Please design the lid that closes the encoder room at the back of a servo motor. Dealers take it off to change the encoder, so it must survive repeated removal.

It lies on the flat, bare aluminium rim of a housing. From the motor's axis, the opening is 126 mm across. An O-ring of 1.5 mm cord sits in the rim, in a groove from 130 to 134.4 mm across and 1.15 mm deep. Eight M3 threads, 7 mm deep, lie at (±65.5, ±29) and (±29, ±65.5). The encoder ends 1.7 mm inside the rim. Coolant jets strike the lid (IP66), the housing reaches about 120 °C, and the lid must be earthed through the housing. The motor may extend 5 mm behind the rim. 3,000 a year.

With 1.7 mm of room inside and nothing to carry, a flat plate does the job. With the 2.4 mm heads of M3 pan screws it stands 4.4 mm behind the rim. I cut it by laser from 2 mm 5052-H32, which needs no tool of its own, and paint only the outside. The inner face stays bare, so it seals on the O-ring and earths itself on the rim.

The plate is 138 mm across, which covers the groove with 1.8 mm to spare all round. The screws lie further out, at a radius of 71.6 mm, so no hole pierces the sealed area. Each gets a 4 mm radius lobe, blended into the disc with 16 mm radii. The 3.4 mm holes leave at least 2.3 mm to the edge. Neighbouring screws are at most 58 mm apart. Together they press the cord from 1.5 to 1.15 mm, at which point the plate rests on metal and can't be overtightened onto the rubber.

The part in CadQuery (millimetres):

```python
"""Rear cover, built about the motor's axis. Its face at Z = 2 lies on the housing's bare rim, which earths it."""

import cadquery as cq

clear = {3: 3.4, 4: 4.5, 5: 5.5, 6: 6.6}
cover_screw = (65.5, 29)
bell_rim = dict(radius=69, lobe_at=cover_screw, lobe_r=4, blend=16)
cover_thickness = 2


def eightfold(point):
    """A point and its seven images in the axes and the diagonals."""
    return [(i * x, j * y) for x, y in (point, point[::-1]) for i in (1, -1) for j in (1, -1)]


def bell_plate(thickness, radius, lobe_at, lobe_r, blend):
    """The cover's disc with its eight screw lobes blended in."""
    # Each circle starts where the disc and a lobe overlap, so no seam is left on the rim.
    plate = cq.Workplane(cq.Plane((0, 0, 0), (*lobe_at, 0), (0, 0, 1))).circle(radius).extrude(thickness)
    for x, y in eightfold(lobe_at):
        lobe = cq.Workplane(cq.Plane((x, y, 0), (-x, -y, 0), (0, 0, 1))).circle(lobe_r).extrude(thickness)
        plate = plate.union(lobe)
    return plate.edges("|Z").fillet(blend)


cover = (
    bell_plate(cover_thickness, **bell_rim)
    .cut(
        cq.Workplane("XY")
        .pushPoints(eightfold(cover_screw))
        .circle(clear[3] / 2)
        .extrude(cover_thickness)
    )
)

result = cover
```
